A small gripper needs 3,000 sliding jaws a year, each carrying a finger on two M3 screws with 5 mm sleeves, at x 11 and 19 on a face at z 8.5, measured from the gripper's axis at the floor of its slot. Each jaw also offers two M2 threads in its outer end, at y 3 to either side and z 2.3. The greased, hard-anodised slot is 5.97 mm wide at the neck, 10.57 mm at the foot and 4.77 mm high under its lips, whose lower edges have 0.45 mm chamfers, it ends at x 22, and a cover lies over it from z 7.5 to 8.1 as far as x 7.6. A wedge comes in from above at assembly and moves the jaw 3 mm outward and back with a T-shaped slide, 5.6 mm wide and 2.4 mm thick on a 2.8 mm web, which leans inward 3 in 5 from x 9.04 at the floor; the finger brings 200 N and moments of 10, 12 and 6 N m about x, y and z.

Sliding wear and the finger's moments call for a hard skin on a tough core, so the jaw is milled from 16MnCr5, case hardened, and ground on its guide faces.

The neck is 5.955 mm wide and the foot 4.755 mm high, for 0.015 mm of play. The foot is 10.4 mm wide and runs clear at its flanks.

The oblique recess for the slide can't be ground, so it is milled 2.5 mm thick, with 0.1 mm of play to allow for distortion in hardening. It splits the foot's inner end into two prongs 2.2 mm thick. A 1.2 mm relief along each corner of the pushing ramp rounds their roots, the most stressed place, but thins them there to 1.6 mm. A vee across the recess's mouth leads the wedge in.

The inner end steps down to pass 0.3 mm under the cover. The sleeve seats leave 0.48 mm of wall on each side, the price of so narrow a neck. A case from both sides would run right through these walls and make them brittle, so the jaw from z 7.5 up, where it stands clear of the slot, must be masked before carburising, as must the seats down to their floors and all threads. The walls' lowest 0.3 mm, which slide in the slot, then take a case from outside only.

The part in OpenSCAD (millimetres):

```openscad
// Jaw, drawn closed. The slot's floor, z 0 in the brief, lies at z 28.5 here.

$fn = 96;
eps = 0.01;

TAP_DRILL = [[2, 1.6], [2.5, 2.05], [3, 2.5], [5, 4.2]];
DRILL_ANGLE = 140;
THREAD_MOUTH = 0.1;  // a thread's countersink, over its diameter
HEAD_L = 44;
SLOT_Z = 28.5;
SLOT_NECK = 6;
SLOT_H = 4.8;
COAT = 0.03;  // half of it grows outward, so a slot or bore closes by one thickness
GUIDE_PLAY = 0.015;  // 0.012 to 0.017 in the coated, lapped slot: each pair of jaws is ground to its gauged slot, as a matched set
SLEEVE_D = 5;  // 5 H8 seat of a ZBH-5 centring sleeve
SLEEVE_DEPTH = 1.3;
SLEEVE_LEAD = 0.1;
SLOPE = 3 / 5;  // jaw travel to wedge travel
RAMP = atan(SLOPE);  // from the gripper's axis
PUSH_LEVEL = 7.8;
PULL_LEVEL = 5.3;
LIP_LEVEL = 3.1;
HOOK_W = 6;  // the jaw's oblique T-recess
THROAT_W = 3.2;
HOOK_RELIEF_D = 1.2;  // drilled along both corners of the pushing ramp, it rounds the roots of the foot's prongs
FUNNEL_X = 3.5;  // a vee across the recess's mouth leads the wedge's nose in
FUNNEL_DEPTH = 1.9;
JAW_TOP = 37;
JAW_FOOT_W = 10.4;
JAW_CHAMFER = 0.3;
PAD_CHAMFER = 0.2;
JAW_ROOT_R = 0.4;
PAD_X = 7.9;
JAW_INNER_X = 0.5;  // under the top cover
JAW_NECK_X = 1.1;
JAW_STEP_Z = 35.7;
JAW_LEAD = 0.3;  // leads foot and neck into the slot
GREASE_X = 15;  // a store of grease in the sole
GREASE_L = 8;
GREASE_W = 3.2;
GREASE_DEPTH = 0.3;
FINGER_XS = [11, 19];
FINGER_M = 3;
FINGER_THREAD = 6;
FINGER_DRILL = 7;
END_Y = 3;
END_Z = 30.8;
END_M = 2;
END_THREAD = 3.5;
END_DRILL = 4.3;
SHOULDER_Z = SLOT_Z + SLOT_H;
JAW_END = HEAD_L / 2;
JAW_NECK = SLOT_NECK - COAT - GUIDE_PLAY;
JAW_SHOULDER_Z = SHOULDER_Z - COAT - GUIDE_PLAY;

// Length of a drill's point.
function point(d) = d / 2 / tan(DRILL_ANGLE / 2);

// The plan of the jaw's neck at its inner end, with both lead-ins drawn on by this much.
function neck_end(out) =
    let (y = JAW_NECK / 2 - JAW_LEAD)
    [[JAW_NECK_X + out, -y - out], [JAW_NECK_X, -y], [JAW_NECK_X, y], [JAW_NECK_X + out, y + out]];

// A frame along the ramps: x runs down the slope, z points outward and up.
module on_ramp() {
    translate([0, 0, SLOT_Z]) rotate([0, 90 - RAMP, 0]) children();
}

// A slot along the ramps, between two levels.
module ramp_slot(width, start, end) {
    on_ramp()
        translate([-HEAD_L / 2, -width / 2, end])
            cube([HEAD_L, width, start - end]);
}

// Extrudes a section in y and z along the jaw.
module along_jaw() {
    translate([JAW_INNER_X, 0, 0])
        rotate([90, 0, 90])
            linear_extrude(JAW_END - JAW_INNER_X) children();
}

// Extrudes a profile in x and z across the jaw.
module across_jaw() {
    rotate([90, 0, 0])
        linear_extrude(2 * JAW_FOOT_W, center = true) children();
}

module flat_hole(d, depth) {
    translate([0, 0, -depth]) cylinder(d = d, h = depth + eps);
}

module drilled_hole(d, depth) {
    rotate_extrude()
        polygon([[0, -depth - point(d)], [d / 2, -depth], [d / 2, eps], [0, eps]]);
}

module countersink(d) {
    translate([0, 0, -d / 2]) cylinder(r1 = 0, r2 = d / 2 + eps, h = d / 2 + eps);
}

module tapped_hole(m, thread, drill) {
    flat_hole(m, thread);
    drilled_hole(lookup(m, TAP_DRILL), drill);
}

module sleeve_seat() {
    flat_hole(SLEEVE_D, SLEEVE_DEPTH);
    countersink(SLEEVE_D + 2 * SLEEVE_LEAD);
}

module foot_section() {
    h = JAW_SHOULDER_Z - SLOT_Z;
    hull() {
        polygon([for (p = [[-1, 0], [1, 0], [1, 1], [-1, 1]])
            [p[0] * (JAW_FOOT_W / 2 - JAW_CHAMFER), p[1] == 0 ? SLOT_Z : JAW_SHOULDER_Z]]);
        translate([-JAW_FOOT_W / 2, SLOT_Z + JAW_CHAMFER])
            square([JAW_FOOT_W, h - 2 * JAW_CHAMFER]);
    }
}

module neck_section() {
    y = JAW_NECK / 2;
    half = concat(
        [[y + JAW_ROOT_R, JAW_SHOULDER_Z - eps]],
        [for (i = [0:24]) let (a = 270 - i * 90 / 24)
            [y + JAW_ROOT_R + JAW_ROOT_R * cos(a), JAW_SHOULDER_Z + JAW_ROOT_R + JAW_ROOT_R * sin(a)]],
        [[y, JAW_TOP - PAD_CHAMFER], [y - PAD_CHAMFER, JAW_TOP]]
    );
    polygon(concat(half, [for (i = [len(half) - 1:-1:0]) [-half[i][0], half[i][1]]]));
}

module foot() {
    difference() {
        along_jaw() foot_section();

        // Lead-ins on sole and shoulders
        across_jaw() {
            translate([JAW_INNER_X, SLOT_Z]) circle(JAW_LEAD, $fn = 4);
            polygon([
                [JAW_INNER_X - eps, JAW_SHOULDER_Z - JAW_LEAD - eps * SLOPE],
                [JAW_INNER_X + (JAW_LEAD + eps) / SLOPE, JAW_SHOULDER_Z + eps],
                [JAW_INNER_X - eps, JAW_SHOULDER_Z + eps]
            ]);
        }
    }
}

module neck() {
    difference() {
        along_jaw() neck_section();

        // The inner end steps down to pass under the top cover; funnel for the wedge
        across_jaw() {
            translate([0, JAW_STEP_Z]) square([PAD_X, JAW_TOP]);
            translate([FUNNEL_X, JAW_STEP_Z]) circle(FUNNEL_DEPTH, $fn = 4);
        }

        // The neck starts behind the foot, with a lead-in on each flank
        translate([0, 0, JAW_SHOULDER_Z - 2 * eps])
            linear_extrude(JAW_TOP - JAW_SHOULDER_Z + 3 * eps)
                polygon(concat([[0, JAW_FOOT_W], [0, -JAW_FOOT_W]], neck_end(JAW_LEAD + 2 * JAW_ROOT_R)));

        // Where the recess breaks through the neck, the shoulders run flat up to it
        ramp_slot(JAW_FOOT_W, PUSH_LEVEL, PULL_LEVEL);
    }
}

difference() {
    // T-section
    union() {
        foot();
        neck();
    }

    // Oblique T-recess for the wedge's slide
    ramp_slot(HOOK_W, PUSH_LEVEL, PULL_LEVEL);
    ramp_slot(THROAT_W, PULL_LEVEL + eps, LIP_LEVEL - eps);
    ramp_slot(HOOK_W, LIP_LEVEL, 0);

    // Reliefs along the pushing ramp's corners
    on_ramp()
        for (y = [-HOOK_W / 2, HOOK_W / 2])
            translate([0, y, PUSH_LEVEL])
                rotate([0, 90, 0])
                    cylinder(d = HOOK_RELIEF_D, h = HEAD_L, center = true);

    // Grease pocket
    translate([GREASE_X, 0, SLOT_Z - eps])
        linear_extrude(GREASE_DEPTH + eps)
            hull()
                for (side = [-1, 1])
                    translate([0, side * (GREASE_L - GREASE_W) / 2]) circle(d = GREASE_W);

    // Finger seats and end threads
    for (x = FINGER_XS)
        translate([x, 0, JAW_TOP]) {
            sleeve_seat();
            tapped_hole(FINGER_M, FINGER_THREAD, FINGER_DRILL);
            translate([0, 0, -SLEEVE_DEPTH]) countersink(FINGER_M + THREAD_MOUTH);
        }
    for (y = [-END_Y, END_Y])
        translate([JAW_END, y, END_Z])
            rotate([0, 90, 0]) {
                tapped_hole(END_M, END_THREAD, END_DRILL);
                countersink(END_M + THREAD_MOUTH);
            }
}
```
